A bracket with everything the patient's legs rest on is bolted to the end of a steel box tube, and this piece gives the bolts something to hold in. The tube is 40 mm square outside and 36 mm inside, with 2 mm inner corner radii. It is cold-drawn, with no weld bead inside. From its centre, the bracket's 4 mm plate has clearance holes for M6 screws at ±12 mm across and ±11 mm in height. The bracket pulls away at the top with 220 N m; the joint must come apart for service. One per machine, 120 a year.

Tilting about the tube's lower edge, the bracket hangs mostly on the two upper screws, 31 mm above it. With a small share on the lower pair, each upper screw pulls with about 3.3 kN.

A 2 mm tube wall cannot hold such threads, so the end is closed with a thick plate. It is laser-cut from 12 mm mild steel, which welds to the tube, then chamfered, drilled and tapped. The M6 threads are 12 mm long, twice their diameter, and a standard 16 mm screw fills them through the 4 mm bracket plate.

The outline is 35.8 mm square, 0.1 mm short of the wall on each side. Its 2.5 mm corners clear the tube's inner radii, so the plate drops in flush before it is welded round. The bracket's plate must lie flat on this end, so the weld has to be ground flush, and with a square edge that would take most of it away. So the outer face has a 1.5 mm chamfer at 45° all round for the weld to fill. The chamfer ends 1.4 mm from the threads, and the tap is run through them again after welding. There is also a 14 mm hole in the middle.

CAD program (build123d, mm):

```python
"""Boom plug."""

from build123d import *

INNER_TUBE = 40
TUBE_WALL = 2
PLUG_T, PLUG_SCREWS = 12, [(y, n) for y in (-12, 12) for n in (-11, 11)]
PLUG_BEVEL = 1.5  # filled by the weld, which is ground flush


def holes(d, points):
    with Locations(*points):
        Circle(d / 2, mode=Mode.SUBTRACT)


with BuildPart() as plug:
    with BuildSketch():
        RectangleRounded(INNER_TUBE - 2 * TUBE_WALL - 0.2, INNER_TUBE - 2 * TUBE_WALL - 0.2, 2.5)
        holes(6, PLUG_SCREWS)  # M6
        holes(14, [(0, 0)])
    extrude(amount=-PLUG_T)
    chamfer(plug.faces().sort_by(Axis.Z)[-1].outer_wire().edges(), PLUG_BEVEL)

result = plug.part
```
